In each pole of a 690 V changeover switch, one fixed terminal serves the load, whichever of two supplies is on; its M8 cable lug bolts on 54 mm above the rotor axis, and two 14 mm moulded bosses, one with a 9.6 mm spigot, hold the part between them 26 mm above that axis. Below it turns a 29.6 mm rotor with a pair of blades across it, 10 mm wide and reaching 35 mm each way, whose tips flare apart from 30 mm outward: at off they lie level, front to rear, and need 8 mm of air, and turned 45 degrees either way one end must grip this part from both sides, 3.04 mm apart, with 20 N on each face. It carries 100 A, and 5 kA for one second, takes the opening arc, has 64 mm of room front to rear, and is needed 150,000 times a year.

The blades must find this part on either side of the axis and miss it at off, so it is a flat T with a horn to the front and one to the rear. It is stamped from 3.04 mm copper strip, which gives both gripped faces without forming, and tinned.

The lowest corner is 14.5 mm above the axis and the blade's edge 5 mm, which leaves 9.5 mm of air. Each horn's slanted edge lies about 30 to 33 mm out, where the blade tips are flared, so it runs in between them and spreads them. The horn also takes the arc, away from the closed contact area. An arch 16.4 mm up clears the rotor by 1.6 mm.

A 9.9 mm hole drops over the spigot. The narrowest way past it is 12.4 × 3.04 = 38 mm², or 2.6 A/mm² at 100 A. At 5 kA for one second it heats by about 1.9e-5 × (5000/38)² / 0.00345 = 95 K.

CAD program (CadQuery, mm):

```python
"""Common contact."""

import cadquery as cq

AXIS_Z = 64  # from the shaft to the tip of each terminal
SEAT = 0.15
STUD_AT = 26
SPIGOT_D = 9.6
CONTACT_T, TERMINAL_W, LUG_HOLE, LUG_EDGE, ROW = 3.04, 20, 8.4, 10, 21
SEAM = CONTACT_T / 2
FLARE_FROM, FLARE_W = 41.5, 40
ARCH, ARCH_W, ARCH_SPAN = 16.4, 14, 20  # clears the rotor
HORN_LOW, HORN_TOP, HORN_ROOT = 14.2, 28.5, (23, 19.5)


def both_sides(half):
    """The corners (x, y, radius) of an outline, from those of its +X half."""
    return half + [(-x, y, r) for x, y, r in reversed(half)]


TIP = (TERMINAL_W / 2, AXIS_Z, 1.5)
HORN = [(*HORN_ROOT, 2), (ROW + TERMINAL_W / 2, HORN_LOW, 1.5)]
COMMON_CORNERS = both_sides([(ARCH_W / 2, ARCH, 2), (ARCH_SPAN / 2, HORN_LOW, 2), *HORN, (ROW + TERMINAL_W / 2, HORN_TOP, 3),
                             (FLARE_W / 2, HORN_TOP, 2), (TERMINAL_W / 2, FLARE_FROM, 2), TIP])
COMMON_HOLES = [(LUG_HOLE, 0, AXIS_Z - LUG_EDGE), (SPIGOT_D + 2 * SEAT, 0, STUD_AT)]

contact = cq.Workplane("XY").polyline([c[:2] for c in COMMON_CORNERS]).close().extrude(SEAM, both=True)
for x, y, r in COMMON_CORNERS:
    contact = contact.edges("|Z").edges(cq.selectors.NearestToPointSelector((x, y, 0))).fillet(r)
for d, x, y in COMMON_HOLES:
    contact = contact.faces(">Z").workplane(origin=(x, y, 0)).hole(d)

result = contact
```
